An aluminium strip, 260 mm wide and 12 mm thick, is printed on both faces while it lies between two steel beams. Ledges along the beams hold its edges. Measured from the strip's centre line:

- The beams' inner faces are at 190 mm. Each beam is 5,980 mm long and takes two ledges, end to end.
- The strip's edge is at 130 mm. At least 100 mm each side of the centre line must stay open from below.
- Clamp bars press the strip down with M10 screws at 140 mm, every 230 mm, the first 115 mm from the beam's middle. The bars' heels stand on the ledge at 155 to 165 mm.
- The strip with its print weighs about 62 kg. It heats and grows lengthwise.
- One piece should suit all four places. We build 10 machines, so 40 a year.

The ledge has to reach under the strip without hiding its lower face. At 80 mm wide it runs from the beam at 190 mm to 110 mm, which supports 20 mm of the strip's edge and leaves 220 mm open.

The weight is slight, so the thread sets the thickness: 10 mm gives an M10 screw one diameter of engagement. The threads go right through, so chips and spatter can be pushed out. S355 plate welds directly to the beam.

Each piece is 2,990 mm long, half a beam, with 13 threads centred on its length. A single place uses twelve of them. The thirteenth makes the row symmetrical, so one piece fits either half of either beam. The row lies 10 mm off the middle, toward the strip. The blank is cut by laser, then drilled and tapped.

The part in build123d (millimetres):

```python
"""Rotator bed. Its origin is the middle of its underside, 150 mm from the strip's centre line; the strip lies toward -x, and the beam runs along y."""

import math
from collections import namedtuple
from functools import cache
from build123d import *

PITCH = {3: 0.5, 4: 0.7, 5: 0.8, 6: 1, 8: 1.25, 10: 1.5, 12: 1.75, 16: 2, 20: 2.5, 24: 3}
FRAME_L = 5980
FRAME_BEAM = (120, 160, 6)
FRAME_GAUGE = 500
BED_W, BED_T, BED_PITCH, STRIP_CLAMP_X = 80, 10, 230, 140                                           # a ledge along each beam leaves the strip's underside open
WAYS = {"+x": (1, 0, 0), "-x": (-1, 0, 0), "+y": (0, 1, 0), "-y": (0, -1, 0), "+z": (0, 0, 1), "-z": (0, 0, -1)}


def facing(way, x=0, y=0, z=0, turn=0):
    """The plane through x, y, z that looks that way, turned about its normal."""
    across = Vector((0, 1, 0) if "x" in way else (1, 0, 0)).rotate(Axis((0, 0, 0), WAYS[way]), turn)
    return Plane((x, y, z), x_dir=across, z_dir=WAYS[way])


Bore = namedtuple("Bore", "name plane d depth over rough lead at", defaults=(0, 0, 0, 0, [(0, 0)]))
Flat = namedtuple("Flat", "name plane length width radius over at", defaults=([(0, 0)],))
Tapped = namedtuple("Tapped", "name plane at d depth fine", defaults=(0,))      # fine: the pitch, where it isn't the coarse one
DRILL_POINT, TAP_RUNOUT = 140, 3                # degrees; pitches drilled past a thread


def turned(profile):
    """The solid that (radius, z) points sweep about z."""
    with BuildPart() as solid:
        with BuildSketch(Plane.XZ):
            with BuildLine():
                Polyline(*[p for p, before in zip(profile, profile[-1:] + profile[:-1]) if p != before], close=True)
            make_face()
        revolve(axis=Axis.Z)
    return solid.part


def pitch_of(cut):
    return cut.fine or PITCH[cut.d]


def drill_point(d):
    return d / 2 / math.tan(math.radians(DRILL_POINT / 2))


def cutter(cut):
    """What one machined feature takes away."""
    if isinstance(cut, Flat):
        with BuildPart() as flat:
            with BuildSketch():
                if 2 * cut.radius < cut.width:
                    RectangleRounded(cut.length, cut.width, cut.radius)
                else:
                    SlotOverall(cut.length, cut.width)
            extrude(amount=cut.over)
        return flat.part
    r = cut.d / 2
    if isinstance(cut, Bore):
        return turned([(0, -cut.depth), (r, -cut.depth), (r, -cut.lead), (r + cut.lead, 0), (r + cut.lead, cut.over), (0, cut.over)])
    if isinstance(cut, Tapped):
        core, end = cut.d - pitch_of(cut), cut.depth + TAP_RUNOUT * pitch_of(cut)
        return turned([(0, -end - drill_point(core)), (core / 2, -end), (core / 2, -cut.depth), (r, -cut.depth), (r, 0), (0, 0)])
    return turned([(0, -cut.depth - drill_point(cut.d)), (r, -cut.depth), (r, 0), (0, 0)])


def machine(cuts):
    """Cuts the features into the part that is being built."""
    for cut in cuts:
        tool = cutter(cut)
        add([cut.plane * Pos(*at) * tool for at in cut.at], mode=Mode.SUBTRACT)


Plate = namedtuple("Plate", "length width thickness radius holes cuts", defaults=(0, (), ()))     # holes: (diameter, places), cut with the outline


def plate(size):
    with BuildPart() as piece:
        with BuildSketch():
            if size.radius:
                RectangleRounded(size.length, size.width, size.radius)
            else:
                Rectangle(size.length, size.width)
            for d, places in size.holes:
                with Locations(*places):
                    Circle(d / 2, mode=Mode.SUBTRACT)
        extrude(amount=size.thickness)
        machine(size.cuts)
    return piece.part


def tapped_through(name, thickness, points, size):
    return Tapped(name, facing("+z", z=thickness), points, size, thickness + 2 * PITCH[size])


BED_X = (FRAME_GAUGE - FRAME_BEAM[0] - BED_W) / 2
ROTATOR_BED = Plate(BED_W, FRAME_L / 2, BED_T, cuts=[tapped_through("clamp screws", BED_T, [(STRIP_CLAMP_X - BED_X, BED_PITCH * k) for k in range(-6, 7)], 10)])


@cache
def make_rotator_bed():
    return plate(ROTATOR_BED)


result = make_rotator_bed()
```
